- Job: joins the two 1.2 mm ABS half shells of an aircraft body from inside, along the seam on top of the body.
- Datum: rear face of the frame ahead of it. The next frame's front face is 70 mm further aft, and the part must lie between them.
- The shells butt edge to edge on the centre line. Their inner faces are almost flat here: they drop 0.3 mm over the 70 mm, and less across the seam.
- A countersunk 2 mm screw comes down through the seam 35.5 mm from the datum, into a small pad glued under the part. The pad takes the thread.
- Load: the aircraft may be lifted by its back; allow 80 N pulling the seam open.
- Hot sun on the shells.
- 200 needed a year.

A butt joint between 1.2 mm edges has almost no glue area, so the strap gives both shells a lap. It is 16 mm wide, 8 mm to each side. Over its length of about 69 mm that is 550 mm² a side, and 80 N makes 0.15 MPa in the glue.

I make it of ABS like the shells, so that all three grow alike in the sun. At 1 mm thick it sees 80 / 69 = 1.2 MPa of pull. Its middle lies 1.2 mm under the middle of the shells' wall, and that offset bends it: 80 x 1.2 = 96 N mm on 69 x 1² / 6 = 11.5 mm³ is up to 8.3 MPa more. The sum of 9.5 MPa is well under the yield of ABS, about 40 MPa when cool and half that in hot sun. It is vacuum-formed to the shells' inner curve, less a 0.1 mm glue line, so it lies on them without being forced.

It stops 0.3 mm short of each frame. Nothing between the frames carries it, so it is first glued to one shell, with half its width past the edge, and goes in from the side with that shell. The screw hole is 2.9 mm, clear of the 2 mm thread, so the screw draws the pad up against the strap. It is drilled in a jig after forming.

CAD program (CadQuery, mm):

```python
"""Crown strap. Its origin is the middle of its chord, 35 mm aft of the datum; y runs aft and z out of the aircraft."""

import math
import cadquery as cq

PLY = 3  # birch plywood of frames, decks and ribs
BOND = 0.1  # epoxy line under a skin
SKIN_HOLE = 2.9
LEFT = (1, 0, 0)
POD_WALL = 1.2
POD_ROWS = [  # y, half width, belly, back, fullness of the section
    (1, 6, 137, 149, 2), (10, 19, 127, 164, 2), (30, 32, 116, 186, 2.2), (65, 48, 105, 210, 2.4), (120, 62, 96, 229, 2.7),
    (180, 71, 91, 236, 2.9), (230, 74, 90, 236, 2.9), (340, 74, 90, 233, 2.9), (440, 74, 90, 232, 2.9), (490, 71, 90, 232, 2.9),
    (525, 65, 101, 231, 2.8), (560, 59, 120, 229, 2.7), (600, 46, 155, 226, 2.5), (640, 29, 180, 222, 2.3), (690, 15.5, 184.5, 215.5, 2)]
CROWN_SCREW_Y = 217
SEAM_STRAP_W = 16
SEAM_STRAP_T = 1
HATCH_FRAME_Y = 180
WING_FRAME_Y = 253


def smooth(xs, ys):
    """A curve through the points that never overshoots them."""
    rates = [(b - a) / (q - p) for p, q, a, b in zip(xs, xs[1:], ys, ys[1:])]
    slopes = [rates[0], *(2 * a * b / (a + b) if a * b > 0 else 0 for a, b in zip(rates, rates[1:])), rates[-1]]

    def curve(x):
        k = min(max(sum(v <= x for v in xs) - 1, 0), len(rates) - 1)
        h = xs[k + 1] - xs[k]
        t = (x - xs[k]) / h
        return (1 + 2 * t) * (1 - t) ** 2 * ys[k] + t * (1 - t) ** 2 * h * slopes[k] + t * t * (3 - 2 * t) * ys[k + 1] + t * t * (t - 1) * h * slopes[k + 1]
    return curve


def steps(a, b, count):
    return [a + (b - a) * k / count for k in range(count + 1)]


def spline(points):
    return cq.Edge.makeSpline(points, parameters=list(range(len(points))))


def band(first, second):
    """The closed outline between two curves that run the same way."""
    a, b = spline(first), spline(second[::-1])
    return cq.Wire.assembleEdges([a, cq.Edge.makeLine(first[-1], second[-1]), b, cq.Edge.makeLine(second[0], first[0])])


POD_CURVES = [smooth([math.sqrt(r[0]) for r in POD_ROWS], [r[i] for r in POD_ROWS]) for i in range(1, 5)]


def pod_at(y, inset=0.0):
    """Half width, middle height, half height and fullness of the pod's section, so far inside the skin."""
    here, fore, aft = ([curve(math.sqrt(v)) for curve in POD_CURVES] for v in (y, y - 0.2, y + 0.2))
    w, low, high = (here[i] + way * inset * math.hypot(1, (aft[i] - fore[i]) / 0.4) for i, way in enumerate((-1, 1, -1)))
    return w, (low + high) / 2, (high - low) / 2, here[3]


def pod_z(x, y, inset=0.0):
    """Height of the back. Beyond the flank it runs on along its tangent."""
    w, mid, h, n = pod_at(y, inset)
    u = min(abs(x) / w, 0.96)
    rise = (1 - u ** n) ** (1 / n)
    return mid + h * (rise - (abs(x) / w - u) * (u / rise) ** (n - 1))


FRONT, END = HATCH_FRAME_Y + PLY / 2, WING_FRAME_Y - PLY / 2
STRAP_DEPTHS = (POD_WALL + BOND, POD_WALL + BOND + SEAM_STRAP_T)

# In the middle of the strap's chord; z points out of the pod.
a, b = [cq.Vector(0, y, pod_z(0, y, sum(STRAP_DEPTHS) / 2)) for y in (FRONT + 0.3, END - 0.3)]
place = cq.Plane(origin=(a + b) * 0.5, xDir=LEFT, normal=cq.Vector(LEFT).cross(b - a))


def strap_curve(x, depth):
    """Along the strap and a little beyond its ends, in its own frame, so deep under the pod's outside."""
    return [place.toLocalCoords(cq.Vector(x, y, pod_z(x, y, depth))) for y in steps(FRONT - 5, END + 5, 30)]


def strap_screw(y):
    """On the pod's back and square to it, in the strap's own frame."""
    point = cq.Vector(0, y, pod_z(0, y))
    normal = cq.Vector(0, pod_z(0, y - 0.5) - pod_z(0, y + 0.5), 1)
    origin = place.toLocalCoords(point)
    return cq.Plane(origin=origin, xDir=LEFT, normal=place.toLocalCoords(point + normal) - origin)


sections = [band(*(strap_curve(x, depth) for depth in STRAP_DEPTHS)) for x in steps(-SEAM_STRAP_W / 2 - 1, SEAM_STRAP_W / 2 + 1, 4)]
screw_hole = cq.Workplane(strap_screw(CROWN_SCREW_Y)).circle(SKIN_HOLE / 2).extrude(-5)

result = (
    cq.Workplane(obj=cq.Solid.makeLoft(sections))
    .intersect(cq.Workplane("XY").box(SEAM_STRAP_W, (b - a).Length, 100))
    .cut(screw_hole)
)
```
